This is the body of a hand-pressed syrup pump; it hangs in a bottle neck of 20.5 mm bore and holds the pumping chamber. Heights are from the face that bears on the gasket (25 mm outside, 19 mm bore). Below it, a piston with 17.7 mm lips must stay 0.1 to 0.3 mm tight; its lower lip travels from 79 to 41 mm down, its upper lip 12 mm higher. At the chamber's floor, 98.8 mm down, sit an 8 mm valve ball and a 17 mm cage; a 13.5 mm suction tube hangs below. Above, a loose cap with a 25.3 mm bore and a 22.8 mm hole drops over; a 19.9 mm soft plug rests 6.7 mm up, and a collar with four 2 mm keys hooks on 5.5 mm up with a 21.8 mm inner bead. Pressure reaches 6 bar, air must enter the bottle, and 1,000,000 are needed a year.

The bore has to seal along 38 mm of travel and the outside has to pass the neck. I mould it in PP with a 17.5 mm bore at mid-stroke and only 0.1° of draft, which keeps the lips 0.10 to 0.27 mm tight. The 1 mm wall carries 0.6 × 8.75 / 1 = 5.3 MPa at 6 bar, and the outside stays at 19.7 mm.

The floor has a 40° half-angle cone for the ball and a seat about 0.2 mm tight on the cage. The tube's socket is 15 mm deep, with a biting ring and a slight taper. A 1.5 mm vent lies 5 mm under the flange, above the piston's highest place.

The 25 mm flange passes the cap's bore. A 0.6 mm flat on its rim keeps the gate's stub off the turning cap. The neck has a ramped bead for the collar and four notches for its keys. The gasket's seat is formed by an unbroken steel ring, so no seam crosses it.

The model, in CadQuery:

```python
"""Cylinder. Barrel with tube socket, flange and beaded neck.
Heights here are from the barrel's underside, 100 mm below the face that bears on the gasket."""

from math import radians, sin, sqrt, tan
import cadquery as cq

DRAFT, LONG_DRAFT = 1, 0.6  # degrees; the second on long cores
WALL = 1.2
PLAY = 0.2  # a side, where pieces run in each other or must click home
GRIP = 0.2  # interference on the diameter, where two mouldings seal on each other
TUBE_D = 13.5
TUBE_WALL = 1
TUBE_IN, RING = 15, 0.1  # depth in the socket, and the ring there that bites the tube
BARREL_D, SOCKET_D, SOCKET_L = 19.5, 15.5, 21
BORE, BORE_Z, BARREL_DRAFT = 17.5, 42, 0.1  # at mid-stroke; with this draft the lips stay 0.1 to 0.3 tight
FLANGE_D, FLANGE_Z, FLANGE_T = 25, 100, 1.5  # passes the cap's thread
GATE_FLAT = 0.6  # depth of a flat on the flange's rim, which keeps the gate's stub clear of the cap
NECK_D, NECK_BORE, NECK_H = 21.8, 19.6, 10
BEAD, BEAD_Z = 0.4, 105.5  # the collar snaps under it; 45 degree backs let the collar strip from its core
KEYS, KEY_W, KEY_H = 4, 2, 2
VENT_D, VENT_Z = 1.5, 95
SEAT_ANGLE, LIFT = 40, 2.5  # half the cone's angle
INLET_BALL, INLET_HOLE, INLET_MOUTH = 8, 5.5, 9.2
CAGE_D = 17
CAGE_SEAT = 4
POST_BORE = 6.2
COLLAR_T = 1.6
GLAND_SEAT = 6.6


def ball_over(mouth, ball):
    """Height of a seated ball's centre over the mouth of its cone."""
    return ball / 2 / sin(radians(SEAT_ANGLE)) - mouth / 2 / tan(radians(SEAT_ANGLE))


def seat_depth(mouth, hole):
    return (mouth - hole) / 2 / tan(radians(SEAT_ANGLE))


FLANGE_TOP = FLANGE_Z + FLANGE_T
NECK_TOP = FLANGE_TOP + NECK_H
COLLAR_Z = NECK_TOP + PLAY + COLLAR_T
INLET_Z = WALL + ball_over(INLET_MOUTH, INLET_BALL)
CAGE_H = INLET_Z + LIFT + sqrt(INLET_BALL**2 - POST_BORE**2) / 2
SPRING_Z = WALL + CAGE_H


def profile(*points):
    """Half a section of a round piece, through corners (diameter, height) or (diameter, height, radius)."""
    corners = [(d / 2, z) for d, z, *_ in points]
    section = cq.Sketch().polygon(corners + corners[:1])
    for d, z, radius in (point for point in points if len(point) == 3):
        section = section.vertices(cq.selectors.NearestToPointSelector((d / 2, z, 0))).fillet(radius).reset()
    return section


def revolve(section):
    """Round piece about the Z axis."""
    return cq.Workplane("XZ").placeSketch(section).revolve(360, (0, 0, 0), (0, 1, 0))


def taper(length, angle=LONG_DRAFT):
    """What a draft adds to a diameter over that length."""
    return 2 * length * tan(radians(angle))


def barrel(d, z):
    """What a diameter of the barrel comes to at that height."""
    return d + taper(z - BORE_Z, BARREL_DRAFT)


def neck_bore(z):
    return NECK_BORE + taper(z - COLLAR_Z + GLAND_SEAT, DRAFT)


seat, cage, gland = WALL - seat_depth(INLET_MOUTH, INLET_HOLE), CAGE_D - GRIP - taper(CAGE_SEAT), COLLAR_Z - GLAND_SEAT
shoulder, socket, step = TUBE_IN - SOCKET_L, TUBE_D - GRIP, TUBE_D - 2 * TUBE_WALL
cylinder = revolve(profile(
    (0, -SOCKET_L), (SOCKET_D, -SOCKET_L, 0.3), (SOCKET_D + taper(SOCKET_L), 0, 0.5), (barrel(BARREL_D, 0), 0, 0.8),
    (barrel(BARREL_D, FLANGE_Z), FLANGE_Z), (FLANGE_D, FLANGE_Z + 0.15), (FLANGE_D, FLANGE_TOP - 0.1), (NECK_D, FLANGE_TOP),
    (NECK_D, BEAD_Z), (NECK_D + 2 * BEAD, BEAD_Z + BEAD), (NECK_D + 2 * BEAD, BEAD_Z + 1), (NECK_D, BEAD_Z + 2.5),
    (NECK_D, NECK_TOP), (0, NECK_TOP)))
# Inlet seat, seat for the cage, bore, a lead-in for the piston's lips, and the step for the gland
cylinder = cylinder.cut(revolve(profile(
    (0, seat - WALL), (INLET_HOLE, seat - WALL), (INLET_HOLE, seat), (INLET_MOUTH, WALL),
    (cage, WALL), (cage + taper(CAGE_SEAT), WALL + CAGE_SEAT), (barrel(BORE, SPRING_Z), SPRING_Z), (barrel(BORE, FLANGE_Z), FLANGE_Z, 3),
    (NECK_BORE - 1, gland), (NECK_BORE, gland), (neck_bore(NECK_TOP), NECK_TOP), (0, NECK_TOP))))
# Socket for the dip tube: a ring at the mouth, then a taper that grips tighter toward the shoulder
cylinder = cylinder.cut(revolve(profile(
    (0, -SOCKET_L), (TUBE_D + 0.2, -SOCKET_L), (socket - 2 * RING, 1.5 - SOCKET_L), (socket, 2 - SOCKET_L),
    (socket - taper(TUBE_IN), shoulder), (step, shoulder),
    (step - taper(-shoulder), -0.6), (INLET_MOUTH + 0.6, -0.6), (INLET_HOLE + WALL, seat - WALL), (0, seat - WALL))))
cylinder = cylinder.cut(  # notches for the collar's keys
    cq.Workplane("XY", origin=(0, 0, NECK_TOP))
    .polarArray(NECK_BORE / 2, 0, 360, KEYS)
    .rect(2 * KEY_W, KEY_W + 2 * PLAY)
    .extrude(-(KEY_H + PLAY))
)
cylinder = cylinder.cut(  # flat for the gate
    cq.Workplane("XY", origin=(FLANGE_D / 2, 0, FLANGE_Z)).rect(2 * GATE_FLAT, FLANGE_D).extrude(FLANGE_T)
)
cylinder = cylinder.cut(  # vent, above the piston's highest place
    cq.Workplane("XZ", origin=(0, 0, VENT_Z)).circle(VENT_D / 2).extrude(-BARREL_D)
)

result = cylinder
```
